Design the wheel that carries a spinning carbon-fibre sleeve on a turbopump's shaft at 60,000 rpm and up to an estimated 90 °C, 600 a year. Measured from its motor-side face, the sleeve, 100 mm outside and 97 mm inside, covers the first 10 mm and hangs 40 mm beyond the face; the shaft seat is 15.05 mm, and at 13 mm the wheel meets a blade disc's 29 mm hub and a fixed sheet with a 32 mm bore. A fixed face lies 1 mm from the motor side, and gas rising inside the sleeve must cross to a 12 mm exhaust hole in it, 39 mm from the axis. The sleeve grows an estimated 0.05 mm in radius at speed and must stay tight, and M2 set screws on the motor side trim the rotor's balance.

The sleeve must stay tight while it grows, so its seat is 97.08 mm, an interference of 0.08 mm, and the aluminium seat grows with speed and heat as well. A 1 mm flange stops the sleeve at its full depth.

The section is an I: a 44 mm boss, a thin rim and a 2.5 mm web between them. The web meets the rim close to mid-length, so the rim's pull does not tilt it and swing the sleeve's free end. On the motor side the web lies 4.5 mm deep, which opens 5.5 mm to the fixed face for gas on its way to the exhaust hole.

If the web gave no support, the rim would carry 2810 × 300² = 253 MPa. The hub is therefore turned from 7075-T6, good for about 500 MPa. Its 15 mm bore is shrunk onto the shaft with 0.05 mm.

A 29 mm neck, 2 mm long, keeps the flange off the fixed sheet. Twelve M2 holes in the boss, 19 mm from the axis, take the balance screws.

CAD program (build123d, mm):

```python
"""Drag hub."""

from math import cos, hypot, radians, sin
from build123d import *

HALF = 75
SLEEVE_SHRINK = 0.08


def polar(r, angle):
    return r * cos(radians(angle)), r * sin(radians(angle))


def circle_of(r, count, start=0):
    return [polar(r, start + k * 360 / count) for k in range(count)]


HUB_D = 29
LOW_SEAT = 15
TRIM_D = 2
TRIM_PITCH = 0.4
TRIM_TAP = 4.6
HUB_TRIMS = circle_of(19, 12)
SLEEVE_D = 100
SLEEVE_BORE = 97
SLEEVE_X = -19
SLEEVE_L = 50
DRAG_HUB_X, DRAG_HUB_L, HUB_FLANGE_T = 21, 13, 1
HUB_BOSS_D, HUB_RIM_BORE, HUB_WEB, HUB_FILLET = 44, 94, (4.5, 7), 2  # the web meets boss and rim in their middle, so neither tilts at speed
HUB_SEAT_L = SLEEVE_X + SLEEVE_L - DRAG_HUB_X
HUB_RIM_L = HUB_SEAT_L + HUB_FLANGE_T
DRAG_HUB_OUT = [(SLEEVE_BORE + SLEEVE_SHRINK, 0, 0.4), (SLEEVE_BORE + SLEEVE_SHRINK, HUB_SEAT_L), (SLEEVE_D, HUB_SEAT_L), (SLEEVE_D, HUB_RIM_L), (HUB_D, HUB_RIM_L), (HUB_D, DRAG_HUB_L)]


def corners(outline):
    """An outline as (radius, z) points, with its chamfers cut."""
    points = []
    for k, (d, z, *size) in enumerate(outline):
        if not size:
            points.append((d / 2, z))
            continue
        for d1, z1, *_ in (outline[k - 1], outline[(k + 1) % len(outline)]):
            share = size[0] / hypot((d1 - d) / 2, z1 - z)
            points.append(((d + (d1 - d) * share) / 2, z + (z1 - z) * share))
    return points


def turned(outside, inside=None, grooves=()):
    """A body of revolution; grooves on its outside are (root diameter, from, to)."""
    inside = inside or [(0, outside[0][1]), (0, outside[-1][1])]
    with BuildPart() as body:
        with BuildSketch(Plane.XZ):
            Polygon(*corners(outside + inside[::-1]), align=None)
            for d, low, high in grooves:
                with Locations((d / 2, low)):
                    Rectangle(HALF, high - low, align=Align.MIN, mode=Mode.SUBTRACT)
        revolve(axis=Axis.Z)
    return body.part


def plain(d, length, *bevel):
    return [(d, 0, *bevel), (d, length, *bevel)]


def holes(plane, places, d, depth):
    """Cylinders that reach from a plane into the metal behind it."""
    with BuildPart() as pins:
        with BuildSketch(plane):
            with Locations(*places):
                Circle(d / 2)
        extrude(amount=-depth)
    return pins.part


def tapped(plane, places, d, lead, depth):
    """Blind threads, with the tap drill's hole three pitches deeper."""
    return holes(plane, places, d, depth) + holes(plane, places, round(d - lead, 1), depth + 3 * lead)


with BuildPart() as hub:
    add(turned(DRAG_HUB_OUT, plain(LOW_SEAT, DRAG_HUB_L, 0.5)))
    with BuildSketch(Plane.XZ):
        with Locations((HUB_BOSS_D / 2, HUB_WEB[0] - DRAG_HUB_L), (HUB_BOSS_D / 2, HUB_WEB[1])):
            RectangleRounded((HUB_RIM_BORE - HUB_BOSS_D) / 2, DRAG_HUB_L, HUB_FILLET, align=Align.MIN)
    revolve(axis=Axis.Z, mode=Mode.SUBTRACT)
    add(tapped(Plane.YX, HUB_TRIMS, TRIM_D, TRIM_PITCH, TRIM_TAP), mode=Mode.SUBTRACT)

result = hub.part
```
